A split collar is clamped on the round end of a steel bar and carries a 5 kg welding head. When the welder loosens the clamp to swivel the head, it must not slide off the bar, even with the bar pointing down. Design the piece that prevents this.

The bar's end is 20 mm across and has an M4 thread in its centre. The collar's outer face has a recess 25 mm across and 4.1 mm deep round the bar, whose end stands 0.1 mm above the recess's floor. A flat plate covers the recess, so nothing may stand out of it. The collar must still turn freely. 300 a year.

It has to hold 5 kg, about 50 N, and hide in a shallow recess. A disc screwed to the bar's end does both.

At 24 mm across it overlaps the 20 mm bar by 2 mm all round and clears the recess's wall by 0.5 mm. It is 3.5 mm thick and sits on the bar's end, so it ends 0.5 mm below the collar's face. The bar's 0.1 mm step keeps it off the recess's floor, and the collar turns freely.

A countersunk M4 screw keeps the head inside the disc. The cone is 2.2 mm deep, which leaves 1.3 mm beneath it.

The load is small, so aluminium is enough. Both faces and the countersink are turned from bar, and the edges have 0.3 mm chamfers.

The model, in CadQuery:

```python
"""Bar washer. Keeps the collar on the bar while its pinch screw is loose."""

import cadquery as cq

CLEAR = {3: 3.4, 4: 4.5, 5: 5.5, 6: 6.6, 8: 9, 10: 11}


def countersunk(body, m, head=2.24):
    """For an ISO 10642 head, unless another size is given in diameters."""
    return body.cskHole(CLEAR[m], head * m, 90)


BAR_WASHER_T = 3.5

washer = (
    cq.Workplane("XY")
    .circle(24 / 2)
    .extrude(BAR_WASHER_T)
    .edges("%CIRCLE")
    .chamfer(0.3)
)
washer = countersunk(washer.faces(">Z").workplane(origin=(0, 0, BAR_WASHER_T)), 4)

result = washer
```
